Each belt roller in a drive head turns on a fixed axle, which this is. One design has to serve two places: a plain bore, and a slot in which the axle is shifted to tension the belt. Datum: middle of the axle.
- Housing walls from 25 to 49 mm on both sides. Holes 12 mm; slots 12.2 high.
- On one side the hole widens to 14.5 mm, from 45 outward.
- The roller's bushes have a 12.05 bore and carry the load at ±16.
- M6 screws come in crosswise at ±35, tips 5 mm from the axis. In the slot they alone hold the axle against the belt's pull.
- Belt load: 2.6 kN against the walls, 2.2 kN against the screws.
- It must go in from one side, at any angle, and not creep out.
- 800 a year.

The slotted place is the harder one, so it sizes the axle. The screws hold at 35 mm and the load acts at 16: 1.1 kN × 19 mm = 21 Nm. Across that, the walls give 1.3 kN × 9 mm = 12 Nm. Together this is 24 Nm, or about 142 MPa in a 12 mm shank, which C45 bears without hardening.

The axle is turned to 11.98 mm, 96 mm long, and nickel plated against rust. A head 14 mm wide and 3 mm thick stops it in the widened hole, just inside the housing's face.

Two grooves, 10 mm in diameter and 7 mm wide, lie at ±35. The M6 tips bear on their floors, and the groove's sides keep the axle from wandering. Because they run all round, there is no flat to line up, and they come from the same turning set-up. A 1 mm chamfer leads the axle through the bushes.

The model, in build123d:

```python
"""Roller axle. It goes in from the far side, any way round, up to its head; the screws' tips bear in its two grooves."""

from build123d import *

TENSION_Y = 35
AXLE_D, AXLE_L, AXLE_PLAY, AXLE_LEAD_IN, AXLE_GROOVE_D, AXLE_GROOVE_W = 12, 96, 0.02, 1, 10, 7
AXLE_HEAD_D = 14
AXLE_HEAD_H = 3
AXLE_SHOULDER_Y = AXLE_L / 2 - AXLE_HEAD_H


def mirrored(value):
    return (-value, value)


def section(points):
    """A half section through (radius, z), to revolve about z."""
    return Plane.XZ * Face(Wire.make_polygon([(r, z, 0) for r, z in points]))


shank, groove, head, half, c = (AXLE_D - AXLE_PLAY) / 2, AXLE_GROOVE_D / 2, AXLE_HEAD_D / 2, AXLE_L / 2, AXLE_LEAD_IN
with BuildPart() as axle:
    revolve(section([(0, -half), (shank - c, -half), (shank, c - half), (shank, AXLE_SHOULDER_Y), (head, AXLE_SHOULDER_Y), (head, half), (0, half)]), Axis.Z)
    for z in mirrored(TENSION_Y):
        front, rear = z - AXLE_GROOVE_W / 2, z + AXLE_GROOVE_W / 2
        revolve(section([(groove, front), (head, front), (head, rear), (groove, rear)]), Axis.Z, mode=Mode.SUBTRACT)

result = axle.part
```
